A frame on the wearer's back is bolted through his vest. This part sits inside the vest and spreads the pull of the upper two screws over the fabric.

Requirements, in mm from the midpoint between the screws:
- Two M4 countersunk screws at x = ±11, y = 0, coming from the wearer's side.
- Behind it, 8 mm spacers pass through the 10 mm vest and carry the screws' clamping force.
- In front lies a foam pad, 140 wide, which must cover it.
- A push on the shoulder pulls it against the vest with about 200 N.
- No screw head or sharp corner may be felt through the pad.
- Sweat and rain.
- 40 a year.

Fabric needs area, so the bar is 130 long and 20 wide, which keeps it 5 mm inside the pad at each end. Spread evenly, 200 N is 1.54 N/mm. Each end reaches 54 beyond its screw: 1.54 × 54² / 2 = 2,240 N mm. Across the countersink about 11 mm of width is left, so 4 mm of thickness gives 2,240 / (11 × 4² / 6) = 76 MPa. That is well within 5052-H32, which also stands up to sweat.

The same 4 mm sinks the 2.5 deep M4 heads completely. Corners have a 6 mm radius, so they don't dig into pad or vest.

It is laser-cut from sheet, then drilled and countersunk in a jig, deburred and anodised. A flat blank needs no tooling.

The part in CadQuery (millimetres):

```python
"""Upper clamp bar."""

import cadquery as cq

CLEAR = {3: 3.4, 4: 4.5, 5: 5.3}  # clearance holes
SUNK = {3: (6.72, 1.86), 4: (8.96, 2.48), 6: (13.44, 3.72)}  # ISO 10642 head: across, high
CLAMPS = ((30, 58), (11, 151))  # x and y of the two vest clamps' screws
CLAMP_BAR = (130, 20)
BAR_T = 4


def pair(x, y):
    return [(-x, y), (x, y)]


size = CLAMP_BAR
x = CLAMPS[1][0]

result = (
    cq.Workplane("XY")
    .box(*size, BAR_T, centered=(True, True, False))
    .edges("|Z")
    .fillet(6)
    .faces(">Z")
    .workplane(origin=(0, 0, BAR_T))
    .pushPoints(pair(x, 0))
    .cskHole(CLEAR[4], SUNK[4][0], 90)  # no head presses on the wearer
)
```
